Two parallel arms of a scissor lift must swing as one, and a cross member between them keeps them from racking.

Requirements:
- The arms are 15 mm plates whose inner faces stand 123.5 mm apart. Each has an 11 mm hole for the member, 90 mm from the arm's centre pivot.
- One arm is already on its pins when the member goes in; the second arm is slid on afterwards. Each joint must be tightened from outside, with an M10 x 30 screw.
- The member must not turn while its screws are tightened.
- It carries no payload, only the side forces that would push one arm ahead of the other.
- The arms swing 16 degrees, indoors.
- Two per vehicle, 300 a year.

The distance between the arms is the size that matters, so I make the brace a plain round bar whose two end faces set it: 123.5 mm long, from 24 mm C45 bright bar. The outside stays as drawn. Only the ends are faced and tapped on the lathe.

The end faces do the work against racking. Clamped by an M10 screw, each presses a ring about 23 mm outside and 11 inside flat against its arm. A thinner bar would leave little face around the 11 mm hole.

An M10 x 30 screw passes 15 mm of arm and enters 15 mm of thread. The threads are 19 deep, so it never bottoms.

A round bar would spin with its screw. A 6 mm cross hole at mid-length takes a rod to hold it, well clear of both threads, and needs no milled flats.

The part in CadQuery (millimetres):

```python
"""Inner brace."""

import cadquery as cq

PITCH = 1.5  # M10, ISO 261

bush_flange = 1.5
block_y = 60
play = 0.25
inner_y = block_y + play + bush_flange

brace_thread = 19
tommy_hole = 6

half = inner_y

bar = cq.Workplane("XY").circle(12).extrude(half, both=True).faces("|Z").edges().chamfer(0.5)

# A blind thread in each end, with its core hole drilled on.
for end in (">Z", "<Z"):
    bar = (
        bar.faces(end)
        .workplane(origin=(0, 0, 0))
        .cboreHole(10 - PITCH, 10, brace_thread, depth=brace_thread + 2.5 * PITCH)
    )

# a rod through it holds the brace while it is screwed on
bar = bar.cut(cq.Workplane("YZ").circle(tommy_hole / 2).extrude(12, both=True))

result = bar
```
